In a hoist's holding brake, two equal discs turn with the motor at up to about 1,875 rpm, when a full load is lowered, and are clamped between flat steel plates when the power goes. Design the disc; we need 24,000 a year.

Springs press the stack together with 290 N. Each disc must hold at least 2.8 N m with its two faces, also when the friction is poor. It slides on a steel hub, a hexagon 22 across flats, and has only about 0.2 mm of play in all between its plates when released.

The plates are 104 across, and some have a bore of 30. Three guide studs beside the disc leave a radius of 53 free. The brake is dry, under a cover, and worked many times an hour. The stack allows 8 mm for each disc.

With only 290 N to press it, the disc needs its friction far out. The rubbing ring therefore runs from 64 to 100 across, 3 mm inside the studs, with a mean radius of 41. Two faces hold 2.8 N m down to a friction of 2.8 / (2 x 290 x 0.041) = 0.12; a phenolic lining normally gives well over that.

I press the whole disc hot from that friction compound. There is then no steel carrier and nothing to rivet or bond, and both faces wear as one material.

The ring is 8 thick. Inside it the disc is 1 mm lower on each face, so the middle stays clear of the plates until a face has lost 1 mm.

The hexagon is 22.4 across flats, which lets the disc slide freely on its hub and find its place between the plates. It has 1 degree of draft, so that it leaves the mould.

CAD program (OpenSCAD, mm):

```openscad
// Brake disc.

$fn = 192;

BRAKE_D = 104;
DISC_T = 8;
HUB_AF = 22;
eps = 0.01;

// Hexagonal cutter from start down to end; with draft it narrows on the way.
module hexagon_cut(across, start, end, draft = 0) {
    slope = tan(draft);
    top = across / 2 + eps * slope;
    bottom = across / 2 - (start - end + eps) * slope;
    translate([0, 0, end - eps])
        cylinder(h = start - end + 2 * eps, r1 = bottom / cos(30), r2 = top / cos(30), $fn = 6);
}

r = BRAKE_D / 2 - 2;

difference() {
    rotate_extrude()
        polygon([
            [0, -1], [31, -1], [32, 0], [r, 0],
            [r - 0.2, -DISC_T], [32, -DISC_T], [31, 1 - DISC_T], [0, 1 - DISC_T]
        ]);
    hexagon_cut(HUB_AF + 0.4, -1, 1 - DISC_T, 1);
}
```
